A gas-loaded cylinder helps a robot lift its arm. At each end it hangs on a pin that stands out of an iron casting on one side only.

From the casting's milled face, the hole for the pin is 60 H7 and 70 deep, with a ledge at its floor. A sealed spherical roller bearing, 50 × 90 × 28, sits with its middle 30 mm out from the face. Whatever it bears against must stay within 58 in diameter, or it rubs the seals. A loose plate, 6 thick, will hold the bearing on with one M12 screw.

The pull is 103 kN at worst and swings between 62 and 87 kN in every cycle, always across the pin. Order quantity: 600 a year.

A pin held at one end is a bending problem. At the casting's face the moment is 103 × 30 mm = 3.1 kN m, which in 60 mm makes 146 MPa. Since the load swings with every cycle, I use 42CrMo4, quenched and tempered to 34 HRC.

The shank is ground to 60.07 and pressed in down to the ledge, so its depth needs no measuring. It keeps its full diameter to 12 mm outside the face, past the place of greatest bending. Then comes a 4 mm shoulder of 58, which clears the seals and sets the bearing's place.

The bearing's seat is ground to 50.012. At the shoulder the moment has dropped to 1.4 kN m, about 118 MPa.

A sharp corner between seat and shoulder would start a crack, and no wheel can grind one. So that corner has a radius of 0.8; the bearing's own corner is rounded by at least 1.1, so the ring still sits flat on the shoulder. Even with that radius, the step raises the stress there about 2.5 times, to 295 MPa at worst and ±36 MPa in each cycle, which this steel bears. The low step between shank and shoulder has a radius of 0.4 for the same reason. There 103 × 18 mm makes 97 MPa, which the step raises about 2.5 times, to 240 MPa.

The pin ends half a millimetre inside the bearing's outer face, so the plate clamps the ring and not the pin. Its M12 thread is 24 deep.

The model, in build123d:

```python
"""Pivot pin."""

import math
from collections import namedtuple
from build123d import *

STOCK = 4  # on cast faces that are machined
LEAD = 0.5  # lead-in chamfer
TIGHT = 0.012  # on a shaft's bearing seat, k5
PRESS = 0.07  # on a bush or pin that its fit alone holds
PITCH = {3: 0.5, 4: 0.7, 5: 0.8, 6: 1, 8: 1.25, 10: 1.5, 12: 1.75, 16: 2, 20: 2.5}
CORE = {3: 2.5, 4: 3.3, 5: 4.2, 6: 5, 8: 6.8, 10: 8.5, 12: 10.2, 16: 14, 20: 17.5}
DRILL_POINT, CUTTER_R = 118, 9


def polar(radius, angle):
    return radius * math.cos(math.radians(angle)), radius * math.sin(math.radians(angle))


def corners(x, y):
    return [(x, y), (-x, y), (-x, -y), (x, -y)]


def outline(points):
    """A face through (x, y) corners; a third number rounds that corner."""
    face = Face(Wire.make_polygon([(*p[:2], 0) for p in points]))
    for x, y, radius in (p for p in points if len(p) == 3):
        face = face.fillet_2d(radius, [min(face.vertices(), key=lambda v: math.hypot(v.X - x, v.Y - y))])
    return face


def turned(points, at=Plane.XY):
    """A solid of revolution about at's z, from (diameter, z) corners; a third number rounds that corner."""
    half = outline([(p[0] / 2, *p[1:]) for p in points])
    return Solid.revolve(Plane.XZ * half, 360, Axis.Z).moved(at.location)


def rod(d, start, end, at=Plane.XY):
    return Solid.make_cylinder(d / 2, abs(end - start), at.offset(min(start, end)))


def block(xs, ys, zs):
    return Solid.make_box(xs[1] - xs[0], ys[1] - ys[0], zs[1] - zs[0], Plane((xs[0], ys[0], zs[0])))


def prism(points, start, end, at=Plane.XY):
    return Solid.extrude(at.offset(start) * outline(points), at.z_dir * (end - start))


Pad = namedtuple("Pad", "name at d inner stock points", defaults=(0, STOCK, [(0, 0)]))  # a round face, or a ring
Flat = namedtuple("Flat", "name at wide high stock", defaults=(STOCK,))  # a rectangular face
Seat = namedtuple("Seat", "name at d depth cored points", defaults=(0, [(0, 0)]))  # a bore that fits
Groove = namedtuple("Groove", "name at d width bore")  # for a circlip or an O-ring, below its plane
Tapped = namedtuple("Tapped", "name at points m depth through pitch", defaults=(False, None))
Drilled = namedtuple("Drilled", "name at points d depth sink sink_depth", defaults=(0, 0))  # right through, with a counterbore
Reamed = namedtuple("Reamed", "name at points d depth")
Blind = namedtuple("Blind", "name at points d depth")


def core_of(hole):
    return hole.m - hole.pitch if hole.pitch else CORE[hole.m]


def drilled_depth(hole):
    """To where a hole has its full diameter."""
    if isinstance(hole, Tapped) and not hole.through:
        return hole.depth + 3 * (hole.pitch or PITCH[hole.m])
    return hole.depth + (0.5 if isinstance(hole, Reamed) else 0)


def point_of(d):
    return d / 2 / math.tan(math.radians(DRILL_POINT / 2))


def cutter(cut):
    """What one feature takes away, about its own origin."""
    if isinstance(cut, Pad):
        return turned([(cut.inner, 0), (cut.d, 0), (cut.d, cut.stock + 3), (cut.inner, cut.stock + 3)])
    if isinstance(cut, Flat):
        return prism([(x, y, CUTTER_R) for x, y in corners(cut.wide / 2, cut.high / 2)], 0, cut.stock + 3)
    if isinstance(cut, Seat):
        return turned([(0, -cut.depth), (cut.d, -cut.depth), (cut.d, -LEAD), (cut.d + 2 * LEAD, 0), (cut.d + 2 * LEAD, 1), (0, 1)])
    if isinstance(cut, Groove):
        return rod(cut.d, -cut.width, 0)
    if isinstance(cut, Drilled):
        sink = cut.sink or cut.d
        return turned([(0, -cut.depth - 1), (cut.d, -cut.depth - 1), *([(cut.d, -cut.sink_depth), (sink, -cut.sink_depth)] if cut.sink else []), (sink, 1), (0, 1)])
    if isinstance(cut, Tapped) and cut.through:
        return rod(cut.m, -cut.depth - 1, 1)
    d, small = (cut.m, core_of(cut)) if isinstance(cut, Tapped) else (cut.d, cut.d - 0.25 * isinstance(cut, Reamed))
    deep = drilled_depth(cut)
    return turned([(0, -deep - point_of(small)), (small, -deep), *([(small, -cut.depth), (d, -cut.depth)] if small < d else []), (d, 1), (0, 1)])


def spots(cut, lift=0):
    """The places of a feature's holes, lift above its plane."""
    return [cut.at.location * Pos(x, y, lift) for x, y in ([(0, 0)] if isinstance(cut, (Flat, Groove)) else cut.points)]


def cutters(*cuts):
    return [shape.moved(place) for cut in cuts for shape in [cutter(cut)] for place in spots(cut)]


def machined(raw, cuts):
    """The raw piece with its faces, its seats and its holes cut, in this order."""
    with BuildPart() as piece:
        add(raw)
        for kinds in ((Pad, Flat), Seat, (Groove, Tapped, Drilled, Reamed), Blind):
            if tools := cutters(*(cut for cut in cuts if isinstance(cut, kinds))):
                add(tools, mode=Mode.SUBTRACT, clean=False)
    return piece.part


PIVOT_FACE = 340
PIN_D = 60
PIN_DEEP = 70
Round = namedtuple("Round", "start outer inner grooves", defaults=((), ()))
BACKLASH = 0.1  # off each wheel
HUB_KEYWAY = 3.3


def contour(start, steps, inside=False):
    """The (diameter, z) corners of stepped diameters, with a lead-in on each edge that stands out; a third number rounds the inside corner where a step starts."""
    points, sign, z = [], -1 if inside else 1, start
    for k, (d, end, *radius) in enumerate(steps):
        before = k == 0 or sign * (d - steps[k - 1][0]) > 2 * LEAD
        after = k == len(steps) - 1 or sign * (d - steps[k + 1][0]) > 2 * LEAD
        broken = d - sign * 2 * LEAD
        points += [(broken, z), (d, z + LEAD)] if d and before else [(d, z, *radius)]
        points += [(d, end - LEAD), (broken, end)] if d and after else [(d, end)]
        z = end
    return points


def blank(shape):
    end = shape.outer[-1][1]
    with BuildPart() as piece:
        add(turned(contour(shape.start, shape.outer) + contour(shape.start, shape.inner or [(0, end)], True)[::-1]))
        for d, start, width in shape.grooves:
            add(rod(d + 12, start, start + width) - rod(d, start, start + width), mode=Mode.SUBTRACT)
    return piece.part


def tooth_gaps(gear):
    """What the hob takes out."""
    m, pitch, step = gear.module, gear.module * gear.teeth / 2, 360 / gear.teeth
    base, root, top = pitch * math.cos(math.radians(20)), pitch - 1.25 * m, pitch + 1.1 * m
    involute = lambda r: math.tan(a := math.acos(min(base / r, 1))) - a
    half = lambda r: math.degrees((math.pi * m / 2 - BACKLASH) / (2 * pitch) + involute(pitch) - involute(r))
    low = max(root + 0.4 * m, base)
    foot = min(half(low) + math.degrees(0.12 * m / root), 0.47 * step)
    edges = []
    for k in range(gear.teeth):
        flank = lambda way: [polar(r, k * step + way * half(r)) for r in (low, (low + top) / 2, top)]
        left, right, before, after = flank(-1), flank(1), polar(root, k * step - foot), polar(root, k * step + foot)
        edges += [Edge.make_line(before, left[0]), Edge.make_three_point_arc(*left), Edge.make_line(left[2], right[2]), Edge.make_three_point_arc(*right[::-1]),
                  Edge.make_line(right[0], after), Edge.make_line(after, polar(root, (k + 1) * step - foot))]
    return Solid.extrude(Pos(0, 0, gear.start - 0.01) * Face(Wire.make_circle(top + 3), [Wire(edges)]), (0, 0, gear.end - gear.start + 0.02))


def hub_keyway(bore, width, start, end):
    return block((0, bore / 2 + HUB_KEYWAY), (-width / 2, width / 2), (start - 1, end + 1))


Hub = namedtuple("Hub", "shape gear keyway cuts", defaults=(None, None, ()))
CYLINDER_Y, EYE_BEARING, EYE_ABUTMENT = PIVOT_FACE + 30, (50, 90, 28), 58  # BS2-2210-2RS, and the shoulders that clear its seals
PIN_COLLAR = CYLINDER_Y - PIVOT_FACE - EYE_BEARING[2] / 2
PIN_END = PIN_COLLAR + EYE_BEARING[2] - 0.5
SHOULDER_R, SEAT_R = 0.4, 0.8  # against cracks; the seat's stays inside the bearing's own corner, 1.1 at least
PIVOT_PIN = Hub(Round(-PIN_DEEP, [(PIN_D + PRESS, PIN_COLLAR - 4), (EYE_ABUTMENT, PIN_COLLAR, SHOULDER_R), (EYE_BEARING[0] + TIGHT, PIN_END, SEAT_R)]), None, None,
                [Tapped("plate screw", Plane.XY.offset(PIN_END), [(0, 0)], 12, 24)])  # it is pressed down to its seat's floor
hub = PIVOT_PIN

with BuildPart() as piece:
    add(machined(blank(hub.shape), hub.cuts))
    if hub.keyway:
        add(hub_keyway(*hub.keyway), mode=Mode.SUBTRACT)
    if hub.gear:
        add(tooth_gaps(hub.gear), mode=Mode.SUBTRACT)

result = piece.part
```
